- One of two equal side plates of a rocker that folds a wing of solar panels. A rod swings the rocker, and the rocker moves the wing through a short coupler.
- Datum: the rocker's pivot at (0, 0) mm. Coupler pin at (-150, -130), rod pin at (40, -225). All three pins are 25 mm, with 34 mm heads that bear on the plate.
- A round tie at (-45, -135) holds the two plates 78 mm apart. Its ends are 20 mm in diameter and are welded in.
- Load on the pair under snow: 70 kN from the coupler, 55 kN from the rod, 76 kN at the pivot. It can reverse.
- Motion: up to 48°, slowly, about once a day.
- The wing hinge's pin stands at (-115, 45). Its 34 mm head and its tail reach 3 and 4.5 mm into the planes of the plates, which turn clockwise toward it as the wing folds and must clear it.
- The three pin axes must line up through both plates.
- Outdoors. 160 a year.

Each plate takes half the load: 38 kN at the pivot, 35 kN at the coupler and 27.5 kN at the rod. I cut it from 10 mm S355. In 25 mm holes that gives 152, 140 and 110 MPa of bearing pressure.

The outline is three round lobes about the pins, of 28, 30 and 27 mm radius. They leave at least 14.5 mm of steel round every hole and a full seat for the pin heads. Between the lobes the edges run in hollows of 40, 50 and 90 mm radius, so no sharp inner corner starts a crack when the load reverses. The 40 mm hollow also clears the head of the wing hinge's pin, by 3.6 mm at 48°.

A laser cuts this shape in one pass without tooling. It cuts the pin holes at 24 mm, which leaves steel to true them up; the model shows them finished. The tie's hole is 20.4 mm, which lets its end drop in before welding. Welding pulls the plates and zinc narrows the holes, so the rocker is galvanised whole first. Then the pin holes are bored and reamed in line to 25 mm through both plates.

The model, in FreeCAD:

```python
"""Rocker plate. The origin is not the rocker's pivot: the pivot lies at (115, 65), and the brief's places count from there."""

import math
import FreeCAD as App
import Part
from FreeCAD import Vector


def sin(degrees):
    return math.sin(math.radians(degrees))


def cos(degrees):
    return math.cos(math.radians(degrees))


def slope(rise, run):
    return math.degrees(math.atan2(rise, run))


ROCKER_PIN = (115, 65)
HORN_PIN = (155, -160)
ELBOW_PIN = (-35, -65)  # rocker to coupler
ROCKER_TIE = (70, -70)
PIN_HOLE = 25
ROCKER_T = 10
TIE_D = 30


def on_lobe(lobe, out):
    x, y, r = lobe
    return Vector(x + r * cos(out), y + r * sin(out), 0)


def lobed(*lobes):
    """The outline that runs anticlockwise round circles (x, y, r): r = 0 is a corner, a negative r a hollow."""
    following = lobes[1:] + lobes[:1]
    outs = []
    for (ax, ay, ar), (bx, by, br) in zip(lobes, following):
        outs.append(slope(by - ay, bx - ax) - math.degrees(math.acos((ar - br) / math.hypot(bx - ax, by - ay))))
    edges = []
    for a, b, out, onward in zip(lobes, following, outs, outs[1:] + outs[:1]):
        start, end = on_lobe(a, out), on_lobe(b, out)
        edges.append(Part.LineSegment(start, end).toShape())
        r = b[2]
        if r:
            # the outward direction turns anticlockwise round a lobe, clockwise round a hollow
            turn = (onward - out) % 360
            if r < 0:
                turn -= 360
            edges.append(Part.Arc(end, on_lobe(b, out + turn / 2), on_lobe(b, onward)).toShape())
    return Part.Face(Part.Wire(edges))


def plate(outline, thickness, holes=()):
    """A flat piece on z = 0 with round holes (x, y, d)."""
    piece = outline.extrude(Vector(0, 0, thickness))
    for x, y, d in holes:
        piece = piece.cut(Part.makeCylinder(d / 2, thickness + 2, Vector(x, y, -1)))
    return piece


outline = lobed((*ELBOW_PIN, 30), (30, -205, -90), (*HORN_PIN, 27), (190, -45, -50), (*ROCKER_PIN, 28), (-2, 28, -40))

result = plate(outline, ROCKER_T, [(*pin, PIN_HOLE) for pin in (ROCKER_PIN, HORN_PIN, ELBOW_PIN)] + [(*ROCKER_TIE, TIE_D - 9.6)])
Part.show(result)
```
